Needed: a seal between the lid and the electronics bay of a robotic lawn mower that lives outdoors.
- The bay's rim is a closed rectangle, 180 × 120 mm along its centre line with 8 mm corners. Its top is flat and about 2.2 mm wide.
- The lid's flange is flat and stops 2 mm above the rim, on its own screw bosses. A lip round the flange leaves 184.4 × 124.4 mm for the seal; the lid's opening inside is 175 × 115 mm.
- Six screws hold the lid, up to about 100 mm apart. It is a thin plastic moulding, so the seal may push back with no more than 200 N in all.
- It must keep out rain and condensation, and survive the lid being opened for repair.
- 20,000 a year.

With 200 N for a rim almost 590 mm long, solid rubber is out: a small error in the gap would bow the lid between its screws. Closed-cell EPDM foam is soft enough and takes up no water.

I use 3 mm sheet in the 2 mm gap, so it is squeezed by a third. At about 0.25 N per mm of length that makes some 147 N, or 24 N a screw.

The ring is 4.5 mm wide, 184 × 124 mm outside and 175 × 115 mm inside. It is twice as wide as the rim, which leaves room for misplacement on both sides. The outside fits in the lid's lip with 0.2 mm to spare, and the inside is flush with the lid's opening. A flat ring like this is cut from sheet with a steel-rule die.

The model, in FreeCAD:

```python
"""Lid gasket."""

import FreeCAD as App
import Part
from FreeCAD import Vector

FOAM = 3
BAY = (180, 120)


def panel_of(at, size, radius, grown=0.0):
    """A rectangle with round corners."""
    x, y = size[0] / 2 + grown, size[1] / 2 + grown
    panel = Part.makeBox(2 * x, 2 * y, FOAM, Vector(at[0] - x, at[1] - y, 0))
    corners = [e for e in panel.Edges if e.BoundBox.ZLength > FOAM / 2]
    return panel.makeFillet(radius + grown, corners)


outer = panel_of((0, 0), BAY, 8, 2)
inner = panel_of((0, 0), BAY, 8, -2.5)

gasket = outer.cut(inner)

result = gasket
Part.show(result)
```
